- Solid stop that ends the travel of a sprung stripper plate before its springs are squeezed too far.
- It stands on the front face of a punch plate, which is 22 mm thick, of unhardened C45, and already has 10 mm reamed holes for round punches.
- The stripper, also unhardened C45, has its back 32 mm from that face at rest. It moves 10 mm in normal work and must stop after 13 mm.
- Space round the axis: 15 mm radius, limited by a neighbouring pilot.
- The die works upside down, hanging from the press ram, so the stop must not drop out.
- Normally unloaded. For scrap jammed under the strippers, allow 500 kN shared evenly by nine stops: 55.6 kN each.
- Oil mist and vibration at 40 to 60 strokes a minute.
- 108 a year.

The height follows from the travel: 32 − 13 = 19 mm. In normal work the stripper stays 3 mm away.

The head is 20 mm across. Its shoulder rests on the punch plate round a 10 mm hole, on 236 mm². At 55.6 kN that is 236 MPa, below the yield of C45, about 300 MPa. The full end face, 314 mm², presses on the stripper with 177 MPa. A 16 mm head would leave only 123 mm² under the shoulder, 454 MPa, well above that yield.

A shank of 10.02 mm is pressed into a 10 mm hole, reamed with the same tool as the punch holes. The press fit holds the button in the hanging die without a screw. The shank is 16 mm long in a 22 mm plate, so it never touches bottom and the shoulder always seats. Its last 1 mm tapers to 9 mm to start it in the hole.

It is turned from O1, hardened to 54 HRC and ground, so that the height stays true under blows.

The model, in CadQuery:

```python
"""Stop button. The end that meets the stripper lies on z = 0; the shoulder faces +z, and the shank points that way."""

import cadquery as cq

GAP = 32
TRAVEL, OVERTRAVEL = 10, 3  # of the strippers: at work, and in reserve for thick strip, a slug or a regrind
SHANK_PRESS = 0.02
STOP_D, STOP_H, STOP_SHANK_L = 20, GAP - TRAVEL - OVERTRAVEL, 16
SHANK_D = 10
STOP_PROFILE = [(STOP_D, 0), (STOP_D, STOP_H), (SHANK_D + SHANK_PRESS, STOP_H), (SHANK_D + SHANK_PRESS, STOP_H + STOP_SHANK_L - 1),
                (SHANK_D - 1, STOP_H + STOP_SHANK_L)]


def turned(profile):
    """A solid of revolution about z, from (diameter, z) corners."""
    return (
        cq.Workplane("XZ")
        .polyline([(d / 2, z) for d, z in profile])
        .close()
        .revolve(360, (0, 0, 0), (0, 1, 0))
    )


profile = STOP_PROFILE

result = turned([(0, profile[0][1]), *profile, (0, profile[-1][1])])
```
